A track sprocket overhangs from the side of a mower's chassis. Its shaft needs a housing for two bearings, held between gearbox and side plate.

All distances outward from the gearbox's face:
- Side plate: inner face at 10 mm, 4 mm thick, with a 62.5 mm hole.
- Four M8 studs on an 80 mm circle are welded to the plate, with a small weld collar at each root. They pass through the housing and hold the gearbox too.
- Bearings 6205 (25 × 52 × 15 mm) start at 7 and 58 mm. Their outer rings stand still.
- A 32 × 52 × 7 mm seal goes outside the outer bearing.
- The sprocket's hub widens at 83 mm.
- Load: 2 kN across the shaft at the sprocket, 116 mm out.
- 400 a year; mud and wet outside.

Both bearings belong in one piece, so that their seats line up whatever the welded chassis does. The housing is turned from thick S235 tube, 81 mm long, which ends 2 mm short of where the sprocket's hub widens.

A flange 100 mm across and 10 mm thick fills the space between gearbox and plate. The 62 mm body passes through the plate's hole. Both ends are bored to 52.015 mm, a sliding fit for rings that stand still. Between them the bore narrows to 46 mm, which gives each bearing a 3 mm shoulder. The outer seat is 23 mm deep, for bearing and seal together.

At the plate the load makes 2 kN × 106 mm = 212 N m, or 18 MPa in a wall 5 mm thick.

The four 9 mm holes are countersunk to 12 mm on the plate's side, so that the studs' weld collars don't hold the flange off. The housing is powder-coated with its seats masked.

The part in FreeCAD (millimetres):

```python
"""Axle housing."""

import math
import FreeCAD as App
import Part
from FreeCAD import Vector

SIDE_Y = 326
AXLE_BEARING = (25, 52, 15, 33.6)
GEARBOX_Y = 316
AXLE_HOUSING_D, AXLE_FLANGE_D, AXLE_PCD, AXLE_HOUSING_END = 62, 100, 80, 397
AXLE_BEARINGS_Y = (323, 374)


def section(profile):
    """Half the section of a round piece, from points (radius, z), to be revolved about z."""
    points = [Vector(r, 0, z) for r, z in profile]
    return Part.Face(Part.makePolygon(points + points[:1]))


def shifted(points, start):
    return [(r, y - start) for r, y in points]


def polar(r, angle, centre=(0, 0)):
    return centre[0] + r * math.cos(math.radians(angle)), centre[1] + r * math.sin(math.radians(angle))


def bolt_circle(d, centre=(0, 0), turn=0):
    return [polar(d / 2, 45 + turn + 90 * k, centre) for k in range(4)]


def from_gearbox(points):
    return shifted(points, GEARBOX_Y)


BIG_SEAT, AXLE_BEARING_W = (AXLE_BEARING[1] + 0.015) / 2, AXLE_BEARING[2]  # H7: the outer rings stand still, and keep their clearance
AXLE_HOUSING = from_gearbox([
    (BIG_SEAT + 0.7, AXLE_HOUSING_END), (AXLE_HOUSING_D / 2 - 1, AXLE_HOUSING_END), (AXLE_HOUSING_D / 2, AXLE_HOUSING_END - 1), (AXLE_HOUSING_D / 2, SIDE_Y),
    (AXLE_FLANGE_D / 2 - 0.5, SIDE_Y), (AXLE_FLANGE_D / 2, SIDE_Y - 0.5), (AXLE_FLANGE_D / 2, GEARBOX_Y + 0.5), (AXLE_FLANGE_D / 2 - 0.5, GEARBOX_Y), (BIG_SEAT + 0.7, GEARBOX_Y),
    (BIG_SEAT, GEARBOX_Y + 0.7), (BIG_SEAT, AXLE_BEARINGS_Y[0] + AXLE_BEARING_W), (23, AXLE_BEARINGS_Y[0] + AXLE_BEARING_W), (23, AXLE_BEARINGS_Y[1]), (BIG_SEAT, AXLE_BEARINGS_Y[1]),
    (BIG_SEAT, AXLE_HOUSING_END - 0.7)])

housing = section(AXLE_HOUSING).revolve(Vector(0, 0, 0), Vector(0, 0, 1), 360)

flange = SIDE_Y - GEARBOX_Y
sink = (12 - 9) / 2  # depth of the 90 degree countersink
for x, y in bolt_circle(AXLE_PCD):
    housing = housing.cut(Part.makeCylinder(9 / 2, flange, Vector(x, y, 0)))
    housing = housing.cut(Part.makeCone(9 / 2, 12 / 2, sink, Vector(x, y, flange - sink)))  # room for the studs' welds

result = housing.removeSplitter()
Part.show(result)
```
